A massage robot's heads plug into this part, which stays on the arm's force sensor. The sensor's face is 62 mm across, with a 20 mm centring recess 2.5 mm deep and four M4 threads, 8 mm deep, on a 46 mm circle; each head has a 62 mm face, a guide groove in its rim at 108° from the latch and a 28 mm stem 20 mm long, and is clocked by a 4 mm dowel 23 mm from the axis. Opposite the dowel, a latch block 20 mm wide and 21 mm long sits 29 mm from the axis, centred 11 mm from the sensor's face and held by two M2.5 screws, 13 mm apart along the axis and 12 mm across, and its 5 mm plunger, with a 9 mm clip that travels 4.6 mm under the block, must reach the stem. At the limit the head brings 150 N of push and 75 N of drag, 164 mm beyond its face; oil and wipes are usual, and 200 are made a year.

The drag gives 75 N × 0.164 m = 12.3 N m, which stem and bore must carry as a couple. The part is therefore a 26 mm thick ring with a 28 mm bore, 21 mm deep: the stem is guided over its whole length, and 1 mm stays free below, so that the faces meet first.

It is turned from 6061-T6, which is light on the sensor, and anodised against wipes. A 2 mm spigot centres it. The four M4 heads sink 12 mm into the face, clear of the head.

A milled flat seats the latch block. Under it, a 10 mm pocket, 6 mm deep, gives the clip its travel, and a reamed 5 mm hole guides the plunger for the remaining 9 mm to the bore. Two dimples are drilled in the rim; the first shows where a head's groove must point.

The part in build123d (millimetres):

```python
"""Coupling."""

from build123d import *

HERE = Location()
TO_RIGHT = Rot(Y=90)
PITCH = {2: 0.4, 2.5: 0.45, 3: 0.5, 4: 0.7, 5: 0.8, 6: 1, 8: 1.25, 12: 1.75}
CLEAR = {2.5: 2.9, 3: 3.4, 4: 4.5, 5: 5.5, 6: 6.6, 8: 9}
SLIP = 0.04
LEAD_IN = 0.3
TOOL_D = 62
SENSOR_CIRCLE = 46
SENSOR_PILOT = 20
COUPLING_LONG = 26
STEM_D = 28
STEM_LONG = 20
LATCH_Z = 11
LATCH_ANGLE = -45
LATCH_FLAT = 29
LATCH_PIN = 5
LATCH_POCKET = 5
CLIP = (4, 9, 0.7)
INDEX_ANGLES = (108, 36)


def outline(points, radius=0):
    """A flat face through the corners (x, y) or (x, y, radius)."""
    with BuildSketch(mode=Mode.PRIVATE) as sketch:
        corners = [p[:2] for p in points]
        clockwise = sum(a[0] * b[1] - a[1] * b[0] for a, b in zip(corners, corners[1:] + corners[:1])) < 0
        Polygon(*(corners[::-1] if clockwise else corners), align=None)
        for p in points:
            if r := p[2] if len(p) > 2 else radius:
                fillet(sketch.vertices().sort_by_distance((*p[:2], 0))[0], r)
    return sketch.sketch.face()


def oblong(x0, x1, y0, y1, radius=0):
    return outline([(x0, y0), (x1, y0), (x1, y1), (x0, y1)], radius)


def slab(face, z0, z1, at=HERE, mode=Mode.ADD):
    """Extrudes a face from z0 to z1 of the frame at."""
    extrude(face.moved(at * Pos(0, 0, z0)), z1 - z0, dir=Plane(at).z_dir, mode=mode)


def turn(profile, at=HERE, mode=Mode.ADD):
    """Revolves a profile of (diameter, z) or (diameter, z, radius) about z of the frame at."""
    face = outline([(p[0] / 2, *p[1:]) for p in profile])
    revolve(face.moved(at * Rot(X=90)), Axis(at.position, Plane(at).z_dir), mode=mode)


def box(x0, x1, y0, y1, z0, z1, radius=0, at=HERE, mode=Mode.ADD):
    slab(oblong(x0, x1, y0, y1, radius), z0, z1, at, mode)


def lift(z):
    return Pos(0, 0, z)


def circle_of(d, count, z=0, phase=0, at=HERE):
    """Places on a bolt circle; phase is in pitches."""
    return [at * Rot(Z=360 * (k + phase) / count) * Pos(d / 2, 0, z) for k in range(count)]


def sleeve(inside, outside, z0, z1):
    return [(inside, z0), (outside, z0), (outside, z1), (inside, z1)]


def broken(profile, size=LEAD_IN):
    """A turned profile with its square outer corners chamfered."""
    points = [Vector(d / 2, z) for d, z in profile]
    sense = sum(a.cross(b).Z for a, b in zip(points, points[1:] + points[:1]))
    out = []
    for a, b, c in zip(points[-1:] + points, points, points[1:] + points[:1]):
        square = abs((b - a).dot(c - b)) < 1e-6 and (b - a).cross(c - b).Z * sense > 0
        if square and b.X > 0 and min((b - a).length, (c - b).length) > 2.9 * size:
            out += [b + (a - b).normalized() * size, b + (c - b).normalized() * size]
        else:
            out.append(b)
    return [(2 * p.X, p.Y) for p in out]


HOLES = []  # (kind, place, diameter, depth, blind) of every hole that drill() cuts; a record only, the shape does not depend on it


def drill(places, d, depth, kind="drill", blind=False, tip=0.18):
    """Holes down from each place: "drill", "tap", "ream", "counterbore" or "countersink"."""
    core = d - PITCH[d] if kind == "tap" else d - 0.2 * (kind == "ream")
    full = depth + (2 * PITCH[d] if kind == "tap" else 0.6 * (kind == "ream"))
    if kind == "countersink":
        profile = [(0, 0), (d, 0), (0, -d / 2)]
    elif blind:
        profile = list(dict.fromkeys([(0, 0), (d, 0), (d, -depth), (core, -depth), (core, -full), (0, -full - tip * core)]))
    else:
        profile = sleeve(0, d, 0, -depth)
    with BuildPart(mode=Mode.PRIVATE) as tool:
        turn(profile)
    add([tool.part.moved(place) for place in places], mode=Mode.SUBTRACT)
    HOLES.extend((kind, place, d, depth, blind) for place in places)


def tap(places, d, depth, blind=True):
    drill(places, d, depth, "tap", blind)


def ream(places, d, depth, blind=False):
    drill(places, d, depth, "ream", blind)


LATCH_AT = Pos(LATCH_FLAT, 0, LATCH_Z) * TO_RIGHT
COUPLING_DOWEL = Pos(-SENSOR_CIRCLE / 2, 0, 0)


def coupling_bolts(z):
    return circle_of(SENSOR_CIRCLE, 4, z, 0, Rot(Z=-LATCH_ANGLE))


def latch_screws(z, at=HERE):
    return [at * Pos(a * 6.5, a * 6, z) for a in (-1, 1)]


with BuildPart() as coupling:
    turn(broken([(12, -2), (SENSOR_PILOT - SLIP, -2), (SENSOR_PILOT - SLIP, 0), (TOOL_D, 0), (TOOL_D, COUPLING_LONG), (STEM_D, COUPLING_LONG),
                 (STEM_D, COUPLING_LONG - STEM_LONG - 1), (12, COUPLING_LONG - STEM_LONG - 1)], 0.5))
    box(-30, 30, -15, 15, 0, 5, at=LATCH_AT, mode=Mode.SUBTRACT)
    drill(coupling_bolts(COUPLING_LONG), 8, 12, "counterbore")
    drill(coupling_bolts(COUPLING_LONG - 12), CLEAR[4], COUPLING_LONG - 12)
    ream([COUPLING_DOWEL * lift(COUPLING_LONG)], 4, 7, blind=True)
    drill([LATCH_AT], CLIP[1] + 1, LATCH_POCKET + 1, "counterbore")
    ream([LATCH_AT * lift(-LATCH_POCKET - 1)], LATCH_PIN, LATCH_FLAT - STEM_D / 2 - LATCH_POCKET)
    tap(latch_screws(0, LATCH_AT), 2.5, 6)
    drill([Rot(Z=angle) * Pos(TOOL_D / 2, 0, COUPLING_LONG - 3.5) * TO_RIGHT for angle in INDEX_ANGLES], 3, 1, blind=True, tip=0.3)

result = coupling.part
```
